This is the fixed half of the folding joint on a drone's rotor arm. Each aircraft has six, so 6,000 a year.

Datum: the joint face, z = 0 on the arm's axis, z outward, x down.

- Inboard: a nylon stub, 18.5 mm bore and 22 mm outside, ends at z = -11. M2.5 screws enter from above and below at z = -20.
- Outboard: the arm's fitting, 24.6 mm across, meets the face. It hangs on a 3 x 12 mm cross pin at x = 8, z = 0, by a tongue 5 mm wide whose flat back lies at x = 12. It folds down 87° and must stop there against this piece, even when the arm is let drop.
- A hand-turned locking sleeve has an internal M26 x 1 thread from z = -11 to -3 and a 25 mm bore beyond.
- A motor lead with a 10 mm connector passes through the middle. A rubber grip for a 10.5 mm hole is pushed in from outboard, until its lip snaps behind a shoulder at z = -12.

Load: 23 N upward, 270 mm outboard of the face. Outdoors, -10 to 50 °C.

Lift puts 23 N x 0.27 m = 6.2 N m on the joint and presses the faces together above the pin. That is mild. The folded stop is harsher, since it works on a lever of a few millimetres beside the pin, so I choose 7075.

The body is turned, then the hinge is milled. An 18.2 mm spigot, 25 mm long, leaves a 0.15 mm bond line in the stub. Its bore narrows from 15.4 to 12 mm under the screws, which gives them 3.1 mm of thread. Even if the spigot carried all the bending as far as z = -24, where its bore widens, it would see only about 23 MPa.

The bore is 10.5 mm from z = -12 outward: the connector passes, and the step to 12 mm holds the grip.

Two lugs, 12 mm over both, straddle the tongue in a 5.1 mm slot. The slot's floor slopes so that the tongue's back lies flat on it at 87°, instead of striking an edge. The lugs are rounded about the pin to let the arm swing.

The part in CadQuery (millimetres):

```python
"""Hinge root."""

import math
import cadquery as cq

SPIGOT_D = 18.2
SPIGOT_BORE = 15.4
SPIGOT_L = 25
FOLD, FOLD_DROP, FOLD_PIN, FOLD_PIN_L = 87, 8, 3, 12
KNUCKLE_D, KNUCKLE_L, KNUCKLE_TIP, TONGUE_W, WIRE_BORE = 24.6, 3, 20.8, 5, 10.5  # the bore passes the lead's MT30 socket
KNUCKLE_ROOM, KNUCKLE_FILLET, TONGUE_STOP, THICK_BORE = 4.4, 1.4, 4.3, 12  # the spigot is thick-walled under its screws
TONGUE_BACK = 12
ROOT_L = 11
SLEEVE_THREAD = 26
THREAD_END = -5
ROOT_SCREW_Z = -20
GRIP_Z = -12
ROOT_OUTSIDE = [(SPIGOT_D - 0.8, -ROOT_L - SPIGOT_L), (SPIGOT_D, -ROOT_L - SPIGOT_L + 0.4), (SPIGOT_D, -ROOT_L), (KNUCKLE_D, -ROOT_L), (SLEEVE_THREAD, -ROOT_L + 0.7),
                (SLEEVE_THREAD, THREAD_END - 0.7), (KNUCKLE_D, THREAD_END), (KNUCKLE_D, 0), (KNUCKLE_TIP, KNUCKLE_L)]
ROOT_INSIDE = [(SPIGOT_BORE, -ROOT_L - SPIGOT_L), (SPIGOT_BORE, ROOT_SCREW_Z - 4), (THICK_BORE, ROOT_SCREW_Z - 3), (THICK_BORE, GRIP_Z), (WIRE_BORE, GRIP_Z), (WIRE_BORE, KNUCKLE_L)]


def half_section(outside, inside):
    """Half the section of a turned piece, from diameters and heights."""
    points = [*outside, *inside[::-1]]
    return cq.Workplane("XZ").polyline([(d / 2, z) for d, z in points]).close()


def knuckle_room(z0, z1, half):
    """What is milled away round the pivot, on both sides beyond half."""
    edge = FOLD_DROP - KNUCKLE_ROOM
    return (
        cq.Workplane("XY", origin=(0, 0, z0))
        .pushPoints([(edge + 10, half + 10), (edge + 10, -half - 10)])
        .rect(20, 20)
        .extrude(z1 - z0)
        .edges("|Z")
        .fillet(KNUCKLE_FILLET)
    )


def slot_floor(x):
    """The height of the floor of the root's slot: the flat back of the arm fitting's tongue, folded."""
    return (x - FOLD_DROP) / math.tan(math.radians(FOLD)) - (TONGUE_BACK - FOLD_DROP) / math.sin(math.radians(FOLD))


edge = FOLD_DROP - KNUCKLE_L
root = half_section(ROOT_OUTSIDE, ROOT_INSIDE).revolve(360, (0, 0, 0), (0, 1, 0))
root = root.cut(cq.Workplane("XY").box(30, 30, KNUCKLE_L, centered=(False, True, False)).translate((edge - 30, 0, 0)))

# the lugs are round about the pin, where they pass the fillets beside the arm fitting's tongue
diagonal = KNUCKLE_L * math.sqrt(0.5)
lug_corner = (
    cq.Workplane("XZ")
    .moveTo(edge, 0)
    .lineTo(edge, KNUCKLE_L)
    .lineTo(FOLD_DROP, KNUCKLE_L)
    .threePointArc((FOLD_DROP - diagonal, diagonal), (edge, 0))
    .close()
    .extrude(15, both=True)
)
root = root.cut(lug_corner)

# the slot's floor slopes, so that the tongue lies on it when the arm is folded
slot = (
    cq.Workplane("XZ")
    .polyline([(0, slot_floor(0)), (20, slot_floor(20)), (20, 6), (0, 6)])
    .close()
    .extrude((TONGUE_W + 0.1) / 2, both=True)
)
root = root.cut(slot)
root = root.cut(knuckle_room(-TONGUE_STOP, KNUCKLE_L, FOLD_PIN_L / 2))

pin = cq.Workplane("XZ").moveTo(FOLD_DROP, 0).circle((FOLD_PIN - 0.02) / 2).extrude(15, both=True)
screws = cq.Workplane("YZ").moveTo(0, ROOT_SCREW_Z).circle(2.5 / 2).extrude(15, both=True)
root = root.cut(pin).cut(screws)

result = root
```
